- Two small gearboxes stand at the ends of a robot vacuum's roller. Only the left one has a motor; this part takes the drive across to the right one.
- Datum: the middle between the gearboxes. Their inner faces lie at ±85.5 mm.
- In each box a moulded gear hub, with a 6 mm journal, runs from that face to 11.8 mm beyond it. The hubs' bores are moulded to suit the shaft. They are pushed on by hand.
- Torque up to 0.053 N m, speed 3,100 rpm.
- Free room between the boxes: 4.7 mm across.
- It runs open among hair, dust and damp air.
- 300,000 a year.

The shaft needs a shape that drives two plastic hubs without pins or flats, and hexagon bar has it along its whole length. A 3 mm hexagon measures 3.5 mm over its corners and fits the room. It leaves over 1 mm of wall in a 6 mm journal.

At 0.053 N m the shear stress is 53 / (0.188 × 3³) = 10 MPa, and the shaft twists by less than 1° over the 171 mm between the boxes. Whirling matters more for a thin shaft. Its first bending frequency over this span is about 200 Hz, or 12,000 rpm, four times the running speed.

Stainless 303 needs no plating and saws cleanly. The bar is cut to 193.4 mm and tumbled to take off the burrs. Each end stops 0.6 mm inside its hub, so nothing sticks out to rub.

CAD program (build123d, mm):

```python
"""Cross shaft."""

from functools import cache
from build123d import *

DRAFT = 0.6
FRAME_X = 85.5
END_DEPTH = 10.2
HEX_SHAFT = 3


def hexagon(across_flats):
    with BuildSketch() as sketch:
        RegularPolygon(across_flats / 2, 6, major_radius=False)
    return sketch.sketch


def prisms(sketches, z0, z1, draft=DRAFT, on=Plane.XY, blend=0):
    """Sketches, at their true size at z0, drawn out to z1 and narrowing by the draft on the way; blend rounds the edges at z1."""
    solids = []
    for face in (face for sketch in (sketches if isinstance(sketches, list) else [sketches]) for face in sketch.faces()):
        solid = extrude(Pos(0, 0, z0) * face, abs(z1 - z0), (0, 0, z1 - z0), mode=Mode.PRIVATE).solid()
        if draft:
            solid = solid.draft([side for side in solid.faces() if abs(side.normal_at().Z) < 0.5], Plane((0, 0, z0), z_dir=(0, 0, z1 - z0)), draft)
        if blend:
            solid = solid.fillet(blend, solid.faces().sort_by(Axis.Z)[-1 if z1 > z0 else 0].edges())
        solids.append(on.location * solid)
    return solids


def pad(sketches, z0, z1, draft=DRAFT, on=Plane.XY, blend=0):
    add(prisms(sketches, z0, z1, draft, on, blend))


CROSS_HALF = FRAME_X + END_DEPTH + 1


@cache
def make_cross_shaft():
    with BuildPart() as shaft:
        pad(hexagon(HEX_SHAFT), -CROSS_HALF, CROSS_HALF, 0)
    return shaft.part


result = make_cross_shaft()
```
